Needed: 300 pistons a year for an air cylinder of 80 mm bore that opens and shuts a vacuum gate valve about ten times a day. The piston moves 56 mm between two 44 mm round stops that face each other 72 mm apart; counted from the lower stop, a 2.5 mm air hole enters the bore at 69 mm and must still feed the upper side when the piston is up, and reed switches outside the barrel must sense it at both ends, at 13 and 69 mm. It sits on the shoulder of a 20 mm rod, chamfered 0.3 mm at its edge, which continues as an 11.95 mm spigot 3.7 mm long, a thread relief 3 mm wide and an M10 thread that ends 15.5 mm above the shoulder, and it bears up to 0.7 MPa on either side without leaking past bore or rod.

The stops and the stroke leave 72 − 56 = 16 mm for the piston's thickness. The nut must fit within that, so it sits in a recess 28 mm wide and 9.5 mm deep, below the face that meets the upper stop.

The piston is turned from 6061-T6, which does not draw the field of a magnet ring away from the switches. The ring's groove is centred 13 mm above the underside, level with a switch at each end of the stroke.

The body is 79.6 mm across, 0.2 mm clear of the bore all round. A guide band in the lowest groove runs on the barrel instead of the aluminium, and an O-ring above it seals. From 11.5 mm up the diameter falls to 77 mm, so the air hole stays open when the piston is up.

A small recess round the spigot takes an O-ring against the rod. The shoulder outside it bears 3,520 N/89 mm² = 40 MPa from the air, and the nut's clamping force besides.

The part in build123d (millimetres):

```python
"""Piston."""

from build123d import *

CYLINDER_D = 80
PISTON_T = 16
BAND_GROOVE, PISTON_GROOVE, MAGNET_GROOVE = (77, 1.2, 4), (75.5, 6.4, 3.6), (70, 11.5, 3)
ROD_SPIGOT = 12
NUT_SINK = (28, 9.5)
PISTON_R = CYLINDER_D / 2 - 0.2
ANNULUS_R = CYLINDER_D / 2 - 1.5
PISTON_OUT = [(PISTON_R, 0), (PISTON_R, MAGNET_GROOVE[1]), (ANNULUS_R, MAGNET_GROOVE[1]), (ANNULUS_R, PISTON_T)]
PISTON_IN = [(8.1, 0), (8.1, 1.15), (ROD_SPIGOT / 2, 1.15), (ROD_SPIGOT / 2, PISTON_T - NUT_SINK[1]), (NUT_SINK[0] / 2, PISTON_T - NUT_SINK[1]), (NUT_SINK[0] / 2, PISTON_T)]
outside = PISTON_OUT
inside = PISTON_IN
grooves = [BAND_GROOVE, PISTON_GROOVE, MAGNET_GROOVE]

with BuildPart() as body:
    with BuildSketch(Plane.XZ):
        Polygon(*outside, *(inside[::-1] or [(0, outside[-1][1]), (0, outside[0][1])]), align=None)
        for d, start, width in grooves:
            with Locations((d / 2, start)):
                Rectangle(max(r for r, _ in outside), width, align=Align.MIN, mode=Mode.SUBTRACT)
    revolve(axis=Axis.Z)

result = body.part
```
